Two arrow-shaped openings, one above the other, glow green on the face of an airport robot. Six white lamps on a board behind them give the light. Design the piece that fills and colours them.

Measured from the middle of the pair, in mm:
- Each opening is a chevron 74 wide; its band is 19 high and its point rises 19. They repeat at a pitch of 27, and their corners have 4 mm radii.
- They are routed through a flat ABS skin, 3 thick.
- The lamps' board lies 9 behind the skin's inner face, on 12 mm posts at x ±52.
- The skin is flat inside for 50 up and down.
- The light should look even, without bright dots.
- Travellers touch it and cleaners wipe it: it mustn't push inward, and dirt shouldn't collect in the openings.
- 300 a year.

Both chevrons belong to one lens, so a single piece lines them up and a single bond holds them. It is routed from green diffusing acrylic, which colours the white light and softens the lamps, though it can't hide only six.

Behind the skin lies a flange, 88 x 78 mm and 2 mm thick. It laps 6.5 to 7 mm past the openings and stops 2 mm short of the posts. That leaves about 4,000 mm² for the adhesive, which alone takes a push from outside. It also leaves 7 mm between lens and board for the light to spread. That is too little for six lamps: with three to a chevron they stand about 25 mm apart, and midway between two the lens gets only about 12% of the light that falls right in front of one, so bright dots would show. The board's designer is therefore asked for 80 small, weaker lamps in an even grid, ten across and eight high, 8 mm apart both ways, which together take the six lamps' power. The grid fits the board, which is 60 mm high, and looks the same either way up, so it also suits arrows that point down. One row along each band's middle would leave the band's edges with only about a quarter. With the grid, the places midway between lamps get about nine tenths, which the acrylic can even out. Only towards the bands' ends and the top point, at the rim of the grid, does the light fall, gradually, to between two thirds and half. The lens stays the same for this board, and the model below draws only the lens.

From the flange two bars rise 4 mm. They fill the 3 mm skin and stand 1 mm proud, so a cloth passes over them. All round they have 0.4 mm of play, for the routed openings and for heat. Left open, this play would be a groove 3 mm deep, where dirt collects out of the cloth's reach. So once the lens is bonded, the groove is filled flush with the skin with clear neutral-cure silicone, which still gives with heat. Their corners keep the 4 mm radius, which a router leaves easily.

The part in build123d (millimetres):

```python
"""Chevron lens."""

from math import hypot
from build123d import *

WALL = 3
CHEVRON_W, CHEVRON_BAR, CHEVRON_RISE, CHEVRON_FROM, CHEVRON_PITCH, CHEVRON_R = 74, 19, 19, 92, 27, 4
CHEVRON_MID = CHEVRON_FROM + (CHEVRON_PITCH + CHEVRON_RISE + CHEVRON_BAR) / 2
LENS_W, LENS_H, LENS_FLANGE, LENS_PROUD, LENS_PLAY = 88, 78, 2, 1, 0.4


def inset(corners, by):
    """The outline with each side moved to its left; by is one size, or one for each side."""
    lines = []
    for (x0, y0), (x1, y1), d in zip(corners, corners[1:] + corners[:1], by if isinstance(by, list) else [by] * len(corners)):
        n = hypot(x1 - x0, y1 - y0)
        a, b = (y0 - y1) / n, (x1 - x0) / n
        lines.append((a, b, a * x0 + b * y0 + d))
    return [((c * e - b * f) / (a * e - b * d), (a * f - c * d) / (a * e - b * d)) for (a, b, c), (d, e, f) in zip(lines[-1:] + lines, lines)]


def oblong(left, right, low, high):
    return [(left, low), (right, low), (right, high), (left, high)]


def centred(w, h, at=(0, 0)):
    return oblong(at[0] - w / 2, at[0] + w / 2, at[1] - h / 2, at[1] + h / 2)


def rounded(corners, radius, z=0):
    """A flat face with rounded corners."""
    with BuildSketch() as sketch:
        Polygon(*corners, align=None)
        if radius:
            fillet(sketch.vertices(), radius)
    face = sketch.sketch.face()
    return Pos(0, 0, z) * (face if face.normal_at().Z > 0 else -face)


CHEVRONS = [[(-CHEVRON_W / 2, y), (0, y + CHEVRON_RISE), (CHEVRON_W / 2, y), (CHEVRON_W / 2, y + CHEVRON_BAR), (0, y + CHEVRON_RISE + CHEVRON_BAR),
             (-CHEVRON_W / 2, y + CHEVRON_BAR)] for y in (CHEVRON_FROM - CHEVRON_MID, CHEVRON_FROM - CHEVRON_MID + CHEVRON_PITCH)]


def pad(face, z0, z1, mode=Mode.ADD, on=Plane.XY):
    extrude(on.offset(z0) * face, z1 - z0, dir=on.z_dir, mode=mode)


def lens_bars():
    return [rounded(inset(chevron, LENS_PLAY), CHEVRON_R) for chevron in CHEVRONS]


with BuildPart() as lens:
    pad(rounded(centred(LENS_W, LENS_H), 4), -LENS_FLANGE, 0)
    pad(Sketch(lens_bars()), 0, WALL + LENS_PROUD)  # once the lens is bonded, the play round the bars is filled with silicone

result = lens.part
```
